Please design the floor of a 2,000 litre settling tank for a waterjet machine. Fines sink in it, and it has to drain toward the middle of its length.

The tank is 1,124 mm wide and 1,594 mm long inside, with corners bent to an inside radius of 3 mm. Its walls are 304 sheet. Heights are above the hall floor:

- The end walls stop at 700 mm. The long walls' lower edges fall from 660 mm near the ends to 603 mm in the middle.
- A drain bore of Ø36 passes one long wall at 642 mm, 35 mm from the middle.
- A partition across the full width stands on the floor, 235 mm from the middle. A Ø10 hole, 15 mm above its foot, lets the water behind it run to the drain.
- Water reaches 1,780 mm.

The water holds 2 % rust inhibitor and stays below 40 °C. The joint all round must be watertight. We build 20 tanks a year.

Water has to run to a drain near the middle, so the floor is one sheet with a single shallow fold across it. Laser and press brake make it without tooling, and 304 can be welded to the walls.

The underside lies at 706 mm at the ends and 608 mm at the fold, a slope of 7°. It stays at least 5 mm above the walls' lower edges, which leaves a lip for the weld. Beside the drain the upper face is at 617 mm, below the bore's edge at 624 mm.

The fold also stiffens the floor, so each half spans 803 mm. It is clamped at the fold, but the walls are only 3 mm thick and merely support its other three edges. Under 1,167 mm of water, 5 mm sheet sees at most 0.65 · 0.0114 · 803²/5² = 191 MPa, against a yield of about 210. With 3 mm it would be 531 MPa.

The four corners are cut off by 3 mm to clear the bends of the walls.

The model, in build123d:

```python
"""Tank floor."""

import math
from build123d import *

TANK_T, TANK_X0, TANK_Y0, TANK_W, TANK_L = 3, 15, 15, 1130, 1600
TANK_X1, TANK_Y1 = TANK_X0 + TANK_W, TANK_Y0 + TANK_L
TANK_YM = TANK_Y0 + TANK_L / 2
SILL_Z = 700
KEEL_Z = 608
KEEL_T = 5
UP = (0, 0, 1)
RIGHT = (1, 0, 0)
BACK = (0, 1, 0)
HERE = Location()
WAYS = {"X": RIGHT, "Y": BACK, "Z": UP}


def way_of(place, way=UP):
    return [round(v, 5) + 0.0 for v in (place * Pos(*way)).position - place.position]


def sketch(axis, corners, level=0):
    """A face square to the axis, from corners (u, v) or (u, v, radius): X has y, z; Y has x, z; Z has x, y."""
    points = [Vector({"X": (level, *c[:2]), "Y": (c[0], level, c[1]), "Z": (*c[:2], level)}[axis]) for c in corners]
    turns = []
    for k, (corner, p) in enumerate(zip(corners, points)):
        if len(corner) < 3 or not corner[2]:
            turns.append((p,))
            continue
        a, b = (points[k - 1] - p).normalized(), (points[(k + 1) % len(points)] - p).normalized()
        half = math.acos(a.dot(b)) / 2
        reach = corner[2] / math.tan(half)
        turns.append((p + a * reach, p + (a + b).normalized() * (corner[2] / math.sin(half) - corner[2]), p + b * reach))
    edges = []
    for before, turn in zip(turns[-1:] + turns, turns):
        if (turn[0] - before[-1]).length > 1e-5:
            edges.append(Edge.make_line(before[-1], turn[0]))
        if len(turn) == 3:
            edges.append(Edge.make_three_point_arc(*turn))
    return Face(Wire(edges))


def prism(axis, corners, start, end, mode=Mode.ADD, at=HERE):
    extrude(at * sketch(axis, corners, start), end - start, dir=way_of(at, WAYS[axis]), mode=mode)


def folded(line, t, r=None):
    """The section of a bent sheet: line is one of its faces, the metal lies to the left of it, r is the inside radius."""
    r, near, far = r or t, [], []
    ways = [(Vector(b) - Vector(a)).normalized() for a, b in zip(line, line[1:])]
    for point, a, b in zip(line, ways[:1] + ways, ways + ways[-1:]):
        turn, shift = a.cross(b).Z, Vector(-a.Y - b.Y, a.X + b.X) * (t / (1 + a.dot(b)))
        radii = (0, 0) if abs(turn) < 1e-9 else (r + t, r) if turn > 0 else (r, r + t)
        near.append((*point, radii[0]))
        far.append((point[0] + shift.X, point[1] + shift.Y, radii[1]))
    return near + far[::-1]


FLOOR_END_Z = SILL_Z + 6

x0, x1, y0, y1 = TANK_X0 + TANK_T, TANK_X1 - TANK_T, TANK_Y0 + TANK_T, TANK_Y1 - TANK_T
with BuildPart() as part:
    prism("X", folded([(y0, FLOOR_END_Z), (TANK_YM, KEEL_Z), (y1, FLOOR_END_Z)], KEEL_T), x0, x1)
    chamfer(part.edges().filter_by(lambda edge: abs(edge.length - KEEL_T) < 0.01), TANK_T)

result = part.part
```
